Seven of the ten fingers in one row of a rack cable duct, at 44.45 mm pitch, are to be one part. It pushes rearward onto a steel flange, 2.14 mm thick with its coat, whose front edge is the datum. The panel's web stands 23 mm behind that edge, on the cords' side. Holes 5 mm long, centred 12 mm behind the edge, lie at the first, third, fifth and seventh fingers; they are 10 mm wide, the last 8.4. Cords of 6 mm drop in between the finger tips, thicker ones with a push, and must not fall out when the duct's cover is off. The tips also form the cover's hinge pin, 9 mm in diameter, 78.2 mm ahead of the edge and level with the flange. Clips 22.5 mm wide, with 5.5 mm mouths facing rearward when shut, grip it midway between fingers, at -66.7, -22.2 and 155.6 mm from the strip's centre. They must let go easily when shut and lock once turned. Cords put 35 N on the strip. Data rooms want V-0 plastic; 24,000 a year.

V-0 plastic that flexes for thick cords, in this quantity, means injection-moulded ABS, parted in the fingers' middle plane. The shafts are 10 mm wide and 9 mm high with round sides for the cords, and are cored from the outer side to 2.6 mm walls.

Each tip is a crossbar 38 mm long, which leaves 6.45 mm for a 6 mm cord. At the clip places the bars have two flats, 6.05 mm across at the rear. A 5.5 mm mouth snaps over that lightly, but once turned it faces the full 9 mm. Tongues 18 mm long on the first and fifth bars keep cords in.

The root is a fork with a 2.0 mm slot, so the 2.14 mm flange keeps its tabs pressed. Four tabs carry barbs 8 mm wide and 0.35 mm deep: the 8.4 mm hole locates the strip, and the 10 mm ones allow for shrinkage. Windows in the fork's inner plate let the mould form the barbs.

The part in FreeCAD (millimetres):

```python
"""Long strip.

The flange's front edge, the brief's datum, is at y = -25, and +y points to the rear.
z = 0 is the middle plane of flange and fingers, and +z faces away from the cords.
"""

import FreeCAD as App
import Part
from FreeCAD import Vector
from math import radians, sin, tan

SHEET, PUNCH_R = 2, 1
FLANGE_REACH = 25
CATCH_L = 5
CATCH_Y = -13
PITCH = 44.45
LONG, SHORT = 7, 3  # fingers on a strip; the lower row is the upper one turned over
STRIP_GAP = 3
FINGER_R = 4.5  # half the finger's height, and the radius of its sides and bar
SHAFT_W, SPINE_W, OPENING_R = 10, 5, 5
ROOT_L, ROOT_ANGLE = 23, 17
BAR_Y, BAR_L, BAR_END_R = -103.2, 38, 2.5  # 6.45 between two bars passes a Cat6 cord
FLAT_W, FLAT_FLARE = 30, 30  # their ends slope and guide the clip in
OUTER_FLAT, FLAT_TILT, INNER_FLAT = 1.9, 5, 3.8  # from the axis; the outer one rises to the rear
WALL, ROOT_WALL, GROOVE_W, POCKET_R = 2.6, 3, 3.8, 1
TAB_W, TAB_L, TAB_T = 18, 15, 3.8
TAB_R = {LONG: 2.5, SHORT: 0.8}  # the tabs' noses
ROOT_GAP, ROOT_R, LEAD_L, LEAD_H = 0.6, 0.5, 1.5, 0.6
PLATE_L = 21.5
SCALLOP_R, SCALLOP_DEPTH = 6, 3
FIT = 0.2  # a side, between plastic and steel before its powder coat
TAB_BARB_W, TAB_BARB_H = 8, 0.35
BARB_LAND, BARB_PLAY = 0.6, 0.25  # catches of the tabs
TONGUE_W, TONGUE_H, TONGUE_T, TONGUE_R = 18, 18, 3.7, 1  # flat cord retainers behind the cover
TONGUES = {LONG: (0, 4), SHORT: (2,)}  # the fingers that carry one
DRAFT, SHUT_OFF, INSIDE_R = 1, 3, 0.7
UPPER_CLIP_X, LOWER_CLIP_X = 3 * PITCH, 2 * PITCH
SPINE_Y = -FLANGE_REACH - FIT
TAB_Y = SPINE_Y + TAB_L  # the tabs' tips
FORK = SHEET / 2  # half the slot that takes the flange
STRIP_X = {LONG: -SHORT * PITCH / 2, SHORT: LONG * PITCH / 2}
CLIP_PLACES = [(-UPPER_CLIP_X, 1), (UPPER_CLIP_X, 1), (-LOWER_CLIP_X, -1), (LOWER_CLIP_X, -1)]


def finger_xs(count):
    return [(i - (count - 1) / 2) * PITCH for i in range(count)]


def at(tool, points):
    """Copies of a tool at the points."""
    return [tool.translated(Vector(x, y, 0)) for x, y in points]


def nearest(shape, point):
    """The edge whose middle is nearest to the point."""
    return min(shape.Edges, key=lambda e: e.CenterOfMass.distanceToPoint(point))


def prism(corners, reach):
    """A polygon extruded by the vector both ways."""
    face = Part.Face(Part.makePolygon(corners + corners[:1]))
    return face.translated(reach * -1).extrude(reach * 2)


def rounded(side, radius, offset=0, z=0):
    """A symmetrical outline with rounded corners, from the points of its right side, offset outwards."""
    points = [Vector(-x, y, z) for x, y in side] + [Vector(x, y, z) for x, y in side[::-1]]
    arcs = []
    for before, corner, after in zip(points[-1:] + points, points, points[1:] + points[:1]):
        u, v = (before - corner).normalize(), (after - corner).normalize()
        inward = (u + v).normalize()
        half = u.getAngle(v) / 2
        centre = corner + inward * (radius / sin(half))
        tangent = radius / tan(half)
        # the offset widens the outer corners and tightens the inner ones
        convex = u.cross(v).z < 0
        scale = 1 + (offset if convex else -offset) / radius
        ends = (corner + u * tangent, centre - inward * radius, corner + v * tangent)
        arcs.append([centre + (p - centre) * scale for p in ends])
    edges = []
    for last, arc in zip(arcs[-1:] + arcs, arcs):
        edges += [Part.LineSegment(last[2], arc[0]).toShape(), Part.Arc(*arc).toShape()]
    return Part.Wire(edges)


def drafted_slab(half, level, angle):
    """An upright slab of the given half thickness at a level, thinner above it by the draft angle."""
    side = [(half + (level - z) * tan(radians(angle)), z) for z in (-6 * FINGER_R, 6 * FINGER_R)]
    corners = [Vector(x, 0, z) for x, z in side] + [Vector(-x, 0, z) for x, z in side[::-1]]
    return prism(corners, Vector(0, 2 * FLANGE_REACH, 0))


def drafted_block(width, depth, levels):
    """A block through the levels, of the given size at z = 0 and narrower away from it."""
    sections = []
    for z in levels:
        x = width / 2 - abs(z) * tan(radians(DRAFT))
        y = depth / 2 - abs(z) * tan(radians(DRAFT))
        sections.append(Part.makePolygon([
            Vector(-x, -y, z), Vector(x, -y, z), Vector(x, y, z), Vector(-x, y, z), Vector(-x, -y, z)
        ]))
    return Part.makeLoft(sections, True, True)


def opening(offset=0):
    """The outline of the room for cords between two fingers."""
    half, floor = (PITCH - SHAFT_W) / 2, SPINE_Y - SPINE_W
    side = [(half - ROOT_L * tan(radians(ROOT_ANGLE)), floor), (half, floor - ROOT_L), (half, BAR_Y + FINGER_R)]
    return rounded(side, OPENING_R, offset)


def half_round(y):
    """The section of the rims round the openings, and of the bars' fronts."""
    top, front, bottom = Vector(0, y, FINGER_R), Vector(0, y - FINGER_R, 0), Vector(0, y, -FINGER_R)
    return Part.Wire([Part.Arc(top, front, bottom).toShape(), Part.LineSegment(bottom, top).toShape()])


def pocket():
    """The core of a finger: a triangle in the root, a groove along shaft and bar."""
    half, knee, back = SHAFT_W / 2 - WALL, SPINE_Y - SPINE_W - ROOT_L, SPINE_Y - ROOT_WALL
    bar = BAR_Y + GROOVE_W / 2
    side = [(half + (back - knee) * tan(radians(ROOT_ANGLE)), back), (half, knee), (half, bar + WALL),
            (half + WALL, bar), (BAR_L / 2 - WALL, bar), (BAR_L / 2 - WALL, bar - GROOVE_W)]
    # the outline holds at the finger's face; the core starts WALL above it
    sections = [
        rounded(side, POCKET_R, (z - FINGER_R) * tan(radians(DRAFT)), z)
        for z in (WALL - FINGER_R, WALL + FINGER_R)
    ]
    core = Part.makeLoft(sections, True, True)
    floor = min(core.Faces, key=lambda f: f.CenterOfMass.z)
    return core.makeFillet(INSIDE_R, floor.Edges)


def tab_window():
    """The opening in the plate through which the mould forms a tab's underside, with its relief and lead-in."""
    top = FORK + LEAD_H
    flare = (top + FINGER_R) * tan(radians(SHUT_OFF))
    window = prism(
        [Vector(0, SPINE_Y - flare, -FINGER_R), Vector(0, TAB_Y + flare, -FINGER_R), Vector(0, TAB_Y, top),
         Vector(0, TAB_Y - LEAD_L, FORK), Vector(0, SPINE_Y, FORK + ROOT_GAP)],
        Vector(TAB_W, 0, 0),
    ).common(drafted_slab(TAB_W / 2, top, SHUT_OFF))
    return window.makeFillet(ROOT_R, [nearest(window, Vector(0, SPINE_Y, FORK + ROOT_GAP))])


count = LONG

length, xs = count * PITCH - STRIP_GAP, finger_xs(count)
fingers = [(x, 0) for x in xs]
gaps = [(x, 0) for x in finger_xs(count + 1)]

tab = drafted_block(TAB_W, TAB_L + WALL / 2, (0, TAB_T)).translated(
    Vector(0, SPINE_Y - WALL / 2 + (TAB_L + WALL / 2) / 2, FORK)
)
tab = tab.makeFillet(TAB_R[count], [nearest(tab, Vector(0, TAB_Y, FORK + TAB_T))])

face = CATCH_Y - CATCH_L / 2 + BARB_PLAY
barb = prism(
    [Vector(0, face, FORK + ROOT_GAP), Vector(0, face, FORK - TAB_BARB_H),
     Vector(0, face + BARB_LAND, FORK - TAB_BARB_H), Vector(0, TAB_Y - LEAD_L, FORK)],
    Vector(TAB_BARB_W / 2, 0, 0),
)
# its corners follow those of the punched hole
barb = barb.makeFillet(
    PUNCH_R, [nearest(barb, Vector(x, face, FORK)) for x in (-TAB_BARB_W / 2, TAB_BARB_W / 2)]
)

flat_floor = FLAT_W / 2 - FINGER_R * tan(radians(FLAT_FLARE))
flat = prism(
    [Vector(-flat_floor, 0, 0), Vector(flat_floor, 0, 0),
     Vector(FLAT_W / 2, 0, FINGER_R), Vector(-FLAT_W / 2, 0, FINGER_R)],
    Vector(0, 3 * FINGER_R, 0),
)

tongue_tip = TONGUE_W / 2 - (TONGUE_H + WALL) * tan(radians(DRAFT))
tongue = prism(
    [Vector(-TONGUE_W / 2, 0, WALL - FINGER_R), Vector(-tongue_tip, 0, -FINGER_R - TONGUE_H),
     Vector(tongue_tip, 0, -FINGER_R - TONGUE_H), Vector(TONGUE_W / 2, 0, WALL - FINGER_R)],
    Vector(0, TONGUE_T / 2, 0),
)
tongue = tongue.makeFillet(
    TONGUE_W / 2 - 1,
    [nearest(tongue, Vector(x, 0, -FINGER_R - TONGUE_H)) for x in (-tongue_tip, tongue_tip)],
)
tongue = tongue.common(
    drafted_slab(TONGUE_T / 2, 0, -DRAFT).rotated(Vector(0, 0, 0), Vector(0, 0, 1), 90)
)
tongue = tongue.makeFillet(
    TONGUE_R,
    [e for e in tongue.Edges if abs(e.CenterOfMass.y) > 0.5 and e.CenterOfMass.z < -FINGER_R],
)

rim = opening().makePipeShell([half_round(SPINE_Y - SPINE_W + FINGER_R)], True)

# spine and fingers, with a half-round rim about each opening
room = (
    Part.Face(opening(FINGER_R))
    .translated(Vector(0, 0, -2 * FINGER_R))
    .extrude(Vector(0, 0, 4 * FINGER_R))
)
strip = Part.makeBox(
    (count + 2) * PITCH, -BAR_Y, 2 * FINGER_R, Vector(-(count + 2) * PITCH / 2, BAR_Y, -FINGER_R)
)
strip = strip.cut(at(room, gaps)).fuse(at(rim, gaps))

# tip bars
bar_gap = Part.makeBox(
    PITCH - BAR_L, 4 * FINGER_R, 4 * FINGER_R,
    Vector(-(PITCH - BAR_L) / 2, -2 * FINGER_R, -2 * FINGER_R),
)
bar = Part.Face(half_round(BAR_Y)).translated(Vector(-length / 2, 0, 0)).extrude(Vector(length, 0, 0))
strip = strip.fuse(bar).cut(at(bar_gap, [(x, BAR_Y) for x, _ in gaps]))

# ends and back of the spine
strip = strip.common(
    drafted_block(length, -BAR_Y, (-2 * FINGER_R, 0, 2 * FINGER_R)).translated(
        Vector(0, SPINE_Y + BAR_Y / 2, 0)
    )
)
bar_ends = [
    f for f in strip.Faces if isinstance(f.Surface, Part.Plane) and abs(f.Surface.Axis.x) > 0.99999
]
strip = strip.makeFillet(BAR_END_R, [e for f in bar_ends for e in f.Edges])

# flats under the clips of either row
clips = [(x - STRIP_X[count], BAR_Y) for x, _ in CLIP_PLACES]
outer_flat = flat.rotated(Vector(0, 0, 0), Vector(1, 0, 0), FLAT_TILT).translated(Vector(0, 0, OUTER_FLAT))
inner_flat = flat.rotated(Vector(0, 0, 0), Vector(1, 0, 0), 180).translated(Vector(0, 0, -INNER_FLAT))
strip = strip.cut(at(outer_flat, clips)).cut(at(inner_flat, clips))

# cord retainers
strip = strip.fuse(at(tongue, [(xs[i], BAR_Y) for i in TONGUES[count]]))

# fork: a plate inside the flange, tabs outside it
plate_t = FINGER_R - FORK
scallop = Part.makeCone(
    SCALLOP_R,
    SCALLOP_R + plate_t * tan(radians(DRAFT)),
    plate_t,
    Vector(0, 0, -FORK),
    Vector(0, 0, -1),
)
plate = (
    drafted_block(length, PLATE_L, (0, -plate_t))
    .translated(Vector(0, SPINE_Y - FIT + PLATE_L / 2, -FORK))
    .cut(at(scallop, [(x, SPINE_Y + PLATE_L + SCALLOP_R - SCALLOP_DEPTH) for x in xs[::2]]))
)
strip = (
    strip.fuse(plate)
    .fuse(at(tab, fingers))
    .cut(at(tab_window(), fingers))
    .cut(at(pocket(), fingers))
)

# a barb under every other tab
strip = strip.fuse(at(barb, fingers[::2]))

result = strip
Part.show(result)
```
